- The tilting block of a robot's wrist; a pair of mitre gears turns the drive through 90° inside it.
- Datum: where tilt axis (y) and flange axis (x) cross.
- Tilt reducer: output face at y = −22.5, 56 mm pilot, six M5 on a 36 mm circle, a 5 mm pin at 18 mm radius. Its body is 70 mm wide. The input shaft ends there in a 19 × 5 bearing that must float.
- Opposite: a gear cartridge of 50 mm, seated at y = 27, with six M3 on a 42 mm circle.
- Flange reducer: seat at x = 52, pilot 60 × 11 mm, eight M4 at 43 mm radius.
- The fork's slot is 84 mm wide and 68 mm deep behind the datum.
- Zeroing: at 0° a 6 mm gauge pin comes through the fork from the −y side, 46.5 mm ahead of the datum and 35.5 mm below it.
- Load: 51 N·m peak.
- Gears run in grease; sealed outside; 400 yearly.

Nearly every face is a precise seat, on three sides. A casting would need the same machining, so I mill the body from a block of 6061-T6.

It is 81 mm wide, which leaves 1.5 mm each side in the slot. The back is round at 44 mm radius, so it turns freely there. The front corners are trimmed to 99 mm diameter.

The M5 screws go in through the 35 mm gear room. Their counterbores run up its wall, and 4.5 mm of metal stays under the heads. At peak each resists 51/(6 × 0.018) = 470 N of slip.

The shaft's bearing has a seat 5.3 mm deep, so it floats by 0.3 mm. A relief in the floor lets only the outer ring land, and at least 2 mm of metal still closes the gear room. An M8 thread below lets grease in, and one on top lets air out.

The model, in build123d:

```python
"""Wrist body."""

import math
from typing import NamedTuple
from build123d import *

FLOOR = Location()
LEAD = 0.8  # lead-in chamfer of seats and spigots
PLAY = 0.04  # a spigot is this much under its bore
FLOAT = 0.3  # end play of a bearing that only supports
PITCH = {3: 0.5, 4: 0.7, 5: 0.8, 6: 1, 8: 1.25, 10: 1.5, 12: 1.75, 14: 1, 16: 1.5, 25: 1.5, 28: 1.5, 36: 1.5}
TAP_DRILL = {3: 2.5, 4: 3.3, 5: 4.2, 6: 5, 8: 6.8, 10: 8.5, 12: 10.2, 14: 13, 16: 14.5, 25: 23.5, 36: 34.5}
CLEAR = {3: 3.4, 4: 4.5, 5: 5.5, 6: 6.6, 8: 9, 10: 11}
SMALL_DOWEL = 5
GAUGE_PIN = 6  # zeroing: at 0 degrees it passes through one link of an axis into a reamed hole in the other


def level(z, way=1, x=0, y=0):
    """A face that looks up (or down); sketches on it read x, y."""
    return Plane((x, y, z), (1, 0, 0), (0, 0, way))


def side(y, way=-1, x=0, z=0):
    """A face that looks to the right side (or the left); sketches on it read x, z."""
    return Plane((x, y, z), (1, 0, 0), (0, way, 0))


def end(x, way=1, y=0, z=0):
    """A face that looks forward (or back); sketches on it read y, z."""
    return Plane((x, y, z), (0, 1, 0), (way, 0, 0))


def polar(r, angle, x=0, y=0):
    return x + r * math.cos(math.radians(angle)), y + r * math.sin(math.radians(angle))


def ring(pcd, count, start=0):
    return [polar(pcd / 2, start + 360 * k / count) for k in range(count)]


def disc(d, u=0, v=0):
    return [(u, v, d / 2)]


def tangents(arcs, inset=0):
    """For each arc (centre u, v, radius; negative in a hollow corner) of an anticlockwise outline: its start, middle and end."""
    normals = [math.atan2(b[1] - a[1], b[0] - a[0]) - math.acos((a[2] - b[2]) / math.dist(a[:2], b[:2])) for a, b in zip(arcs, arcs[1:] + arcs[:1])]
    spans = []
    for (u, v, r), before, after in zip(arcs, normals[-1:] + normals, normals):
        sweep = (after - before) % math.tau if r > 0 else -((before - after) % math.tau)
        spans.append([polar(r - inset, math.degrees(before + sweep * t), u, v) for t in (0, 0.5, 1)])
    return spans


def outline(arcs, inset=0):
    """The closed wire of these arcs and the straight lines that touch them."""
    if len(arcs) == 1:
        return Wire.make_circle(arcs[0][2] - inset, level(0, 1, *arcs[0][:2]))
    spans = tangents(arcs, inset)
    return Wire([edge for a, b in zip(spans, spans[1:] + spans[:1]) for edge in (Edge.make_three_point_arc(*a), Edge.make_line(a[2], b[0]))])


def prism(arcs, face, a, b, inset=0):
    """The outline carried from face(a) to face(b)."""
    return Solid.extrude(Face(face(a) * outline(arcs, inset)), face(b).origin - face(a).origin)


def turned(face, profile):
    """A body of revolution about the face's normal. Corners are (diameter, height), then a fillet (+) or chamfer (-)."""
    with BuildPart() as body:
        with BuildSketch(Plane(face.origin, face.x_dir, -face.y_dir)) as half:
            with BuildLine():
                Polyline(*[(c[0] / 2, c[1]) for c in profile], close=True)
            make_face()
            for d, h, size in (c for c in profile if len(c) == 3):
                (fillet if size > 0 else chamfer)(half.vertices().sort_by_distance((d / 2, h, 0))[0], abs(size))
        revolve(axis=Axis(face.origin, face.z_dir))
    return body.part.solid()


def rod(face, d, a, b):
    return Solid.make_cylinder(d / 2, abs(b - a), face.offset(min(a, b)))


class Holes(NamedTuple):
    """Drilled into a face at these spots. A blind hole ends in the drill's point; thread: tapped so deep; flat: a counterbore or spot face."""
    face: Plane
    spots: list
    d: float
    depth: float
    thread: float = 0
    flat: bool = False
    above: float = 0  # how far the metal stands over the face
    fine: float = 0  # the thread's pitch, if it is not the usual one

    def pitch(self):
        return self.fine or PITCH[self.d]

    def core(self):
        return math.floor(10 * (self.d - self.fine)) / 10 if self.fine else TAP_DRILL[self.d]

    def places(self, lift=0):
        return [Location(self.face) * Pos(u, v, lift) for u, v in self.spots]

    def points(self, lift=0):
        return [place.position for place in self.places(lift)]

    def tool(self):
        core = self.core() if 0 < self.thread < self.depth else self.d
        tapped = [(self.d, -self.thread), (core, -self.thread)] if core < self.d else []
        return turned(Plane.XY, [(0, self.above), (self.d, self.above), *tapped, (core, -self.depth), (0, -self.depth - (0 if self.flat else 0.3 * core))])


def tapped(face, spots, d, depth, through=False):
    return Holes(face, spots, d, depth, depth, True) if through else Holes(face, spots, d, depth + 3 * PITCH[d], depth)


def through(face, spots, d, depth, above=0):
    return Holes(face, spots, d, depth, flat=True, above=above)


class Seat(NamedTuple):
    """A bore with a flat floor, round the origin of the face at its mouth."""
    face: Plane
    d: float
    depth: float
    lead: float = LEAD

    def tool(self):
        mouth = [(self.d + 2 * self.lead, 0), (self.d, -self.lead)] if self.lead else [(self.d, 0)]
        return turned(self.face, [(0, 0), *mouth, (self.d, -self.depth), (0, -self.depth)])


class Flat(NamedTuple):
    """A milled face or pocket floor: what stands on it inside the outline is taken off, up to this height."""
    face: Plane
    arcs: list
    height: float
    inset: float = 0
    spigot: float = 0  # diameter of a boss that is left standing in the middle

    def tool(self):
        cut = prism(self.arcs, self.face.offset, 0, self.height, self.inset)
        return cut - rod(self.face, self.spigot, -1, self.height + 1) if self.spigot else cut


def machine(*features):
    """Cuts these features out of the part that is being built."""
    tools = [(feature.tool(), feature.places() if isinstance(feature, Holes) else [FLOOR]) for feature in features]
    add([place * tool for tool, places in tools for place in places], mode=Mode.SUBTRACT)


OUTPUT_5 = -22.5
WAVE_5_BODY = 70
WAVE_5_OUTPUT = 56
WAVE_5_OUT_BOLTS = ring(36, 6, 30)
WAVE_5_DOWEL = [(-18, 0)]
INPUT_BEARING = (10, 19, 5)
ZERO_5_AT = (46.5, -35.5)
SUPPORT_BEARING = (50, 65, 7)
WRIST_Y, WRIST_R, SEAT_6, WRIST_FRONT, WRIST_CLIP = 40.5, 44, 52, 42, 99
WRIST_SIDE = [(0, 0, WRIST_R), (SEAT_6 - 1, 1 - WRIST_FRONT, 1), (SEAT_6 - 1, WRIST_FRONT - 1, 1)]
CARTRIDGE_Y, CARTRIDGE_BOLTS = (27, 50.5), ring(42, 6)
WAVE_6_PILOT = (60, 11)
WAVE_6_BOLTS = [polar(43, a + k) for a in (45, 135, 225, 315) for k in (-12, 12)]
WRIST_CORNERS = Flat(end(SEAT_6 - 26), disc(140), 27, spigot=WRIST_CLIP)
WRIST_POCKET_5 = Seat(side(-WRIST_Y), WAVE_5_BODY + 2, WRIST_Y + OUTPUT_5 - 1.5, 0.5)
WRIST_PILOT_5 = Seat(side(OUTPUT_5 - 1.5), WAVE_5_OUTPUT + PLAY, 1.5, 0.5)
WRIST_CARTRIDGE_SEAT = Seat(side(WRIST_Y, 1), SUPPORT_BEARING[0] + 0.1, WRIST_Y - CARTRIDGE_Y[0])  # wide: the fork's bearing centres the cartridge before it is screwed tight
WRIST_GEAR_ROOM = Seat(side(CARTRIDGE_Y[0], 1), 35, CARTRIDGE_Y[0] + 14, 0)
WRIST_CARTRIDGE_SCREWS = tapped(side(CARTRIDGE_Y[0], 1), CARTRIDGE_BOLTS, 3, 7.5)
WRIST_COUNTERBORES = through(side(-14, 1), WAVE_5_OUT_BOLTS, 9.5, 4, WRIST_GEAR_ROOM.depth)  # they run up the room's wall, for the screws and their key
WRIST_HOLES_5 = through(side(-18, 1), WAVE_5_OUT_BOLTS, CLEAR[5], -18 - OUTPUT_5)
WRIST_INPUT_SEAT = Seat(side(OUTPUT_5), INPUT_BEARING[1] + PLAY, INPUT_BEARING[2] + FLOAT, 0.3)
WRIST_INPUT_RELIEF = Seat(WRIST_INPUT_SEAT.face.offset(-WRIST_INPUT_SEAT.depth), 17, 0.7, 0)  # only the 6800's outer ring meets the seat's floor
WRIST_PILOT_6 = Seat(end(SEAT_6), WAVE_6_PILOT[0] + PLAY, WAVE_6_PILOT[1] + 0.5)
WRIST_GEAR_WAY = Seat(end(SEAT_6 - WAVE_6_PILOT[1] - 0.5), 29, 34, 0)
WRIST_CASE_6 = tapped(end(SEAT_6), WAVE_6_BOLTS, 4, 10)
WRIST_GREASE = [tapped(level(k * WRIST_R, k), [(0, 0)], 8, 25, True) for k in (-1, 1)]  # in below, and out on top
WRIST_DOWEL = Holes(side(OUTPUT_5), WAVE_5_DOWEL, SMALL_DOWEL, 6.5)
WRIST_ZERO = Holes(side(-WRIST_Y), [ZERO_5_AT], GAUGE_PIN, 12)

with BuildPart() as wrist:
    add(prism(WRIST_SIDE, side, -WRIST_Y, WRIST_Y))
    machine(WRIST_CORNERS, WRIST_POCKET_5, WRIST_PILOT_5, WRIST_INPUT_SEAT, WRIST_INPUT_RELIEF, WRIST_CARTRIDGE_SEAT, WRIST_GEAR_ROOM, WRIST_PILOT_6, WRIST_GEAR_WAY)
    machine(WRIST_CARTRIDGE_SCREWS, WRIST_COUNTERBORES, WRIST_HOLES_5, WRIST_CASE_6, *WRIST_GREASE, WRIST_DOWEL, WRIST_ZERO)

result = wrist.part
```
